Under each fork of a 5 t pallet truck, two load rollers sit in a rocking bogie. This pin joins the bogie to its arm.

- Arm: two cheeks, each 20 mm thick, with inner faces 138 mm apart and 25 mm bores. The pin must not turn in them. Each cheek has an 8 mm cross hole at the middle of its thickness; a spring pin is driven into one of them from below.
- Bogie: two plates with plain bushes, 25 mm bore and 11.5 mm long, centred 63 mm either side of the middle. They swing on the pin through 58° at each lift.
- Fork webs stand 183 mm apart, outside the cheeks.
- Load: 22 kN upwards, shared by the two bushes.
- The pin works close to the floor, in dust, and must come out for a change of rollers.

Yearly need: 300.

Each bush presses with 11 kN, 16 mm inside the middle of its cheek. That bends the pin with 176 N m, or about 115 MPa at 25 mm diameter. Strength is therefore no difficulty for 42CrMo4; wear is. The bushes swing at 11,000 / (25 × 11.5) = 38 MPa in floor dust, so the pin is turned, hardened and ground.

It measures 24.95 mm, which slides through cheeks and bushes by hand. At 178 mm long it ends flush with the cheeks and clears the webs by 2.5 mm at each end.

An 8 mm cross hole, 10 mm from one end, meets the cheek's own. The spring pin through both stops it turning and wandering, and can be driven on out. Chamfers of 1.5 mm lead the pin into the bushes without scraping them.

The model, in build123d:

```python
"""Bogie pin."""

from build123d import *

PIN_PLAY = 0.05
CROSS_PIN = 8
PULLER = 10
PULLER_THREAD = 16
LUG_T = 20
HUB_L = 138
BOGIE_PIN = 25
PITCH = {3: 0.5, 4: 0.7, 5: 0.8, 6: 1, 8: 1.25, 10: 1.5, 12: 1.75, 16: 2}
CUT = Mode.SUBTRACT


def moved(points, by):
    return [(x + by[0], y + by[1]) for x, y in points]


def outline(points):
    """A face through (x, y) or (x, y, corner radius)."""
    area = sum(a[0] * b[1] - b[0] * a[1] for a, b in zip(points, [*points[1:], points[0]]))
    with BuildSketch() as face:
        Polygon(*[p[:2] for p in (points if area > 0 else points[::-1])], align=None)
        for x, y, r in (p for p in points if len(p) == 3):
            fillet(face.vertices().sort_by_distance((x, y, 0))[0], r)
    return face.sketch


def rod(d, start, end, mode=Mode.ADD):
    """A cylinder from one point to another; with CUT, a hole."""
    run = Vector(end) - Vector(start)
    add(Solid.make_cylinder(d / 2, run.length, Plane(start, z_dir=run)), mode=mode)


def turned(points, mode=Mode.ADD):
    """The profile (radius, z) or (radius, z, corner radius) revolved about z."""
    revolve(Plane.XZ * outline(points), Axis.Z, mode=mode)


def tapped_ends(d, core, length, depth, both=True):
    """A tapped hole in the ends of a piece that stands on z = 0, drilled three pitches deeper."""
    for end, way in ((length, -1), (0, 1))[:1 + both]:
        drilled = depth + 3 * PITCH[d]
        turned([(0, end), (d / 2, end), (d / 2, end + way * depth), (core / 2, end + way * depth), (core / 2, end + way * drilled), (0, end + way * (drilled + 0.3 * core))], CUT)


def round_bar(d, length, edge, low=0):
    turned(moved([(0, 0), (d / 2 - edge, 0), (d / 2, edge), (d / 2, length - edge), (d / 2 - edge, length), (0, length)], (0, low)))


BOGIE_PIN_L = HUB_L + 2 * LUG_T
d = BOGIE_PIN
length = BOGIE_PIN_L
puller = False

with BuildPart() as pin:
    round_bar(d - PIN_PLAY, length, 1.5)
    rod(CROSS_PIN, (-d, 0, LUG_T / 2), (d, 0, LUG_T / 2), CUT)
    if puller:
        tapped_ends(PULLER, 8.5, length, PULLER_THREAD, both=False)

result = pin.part
```
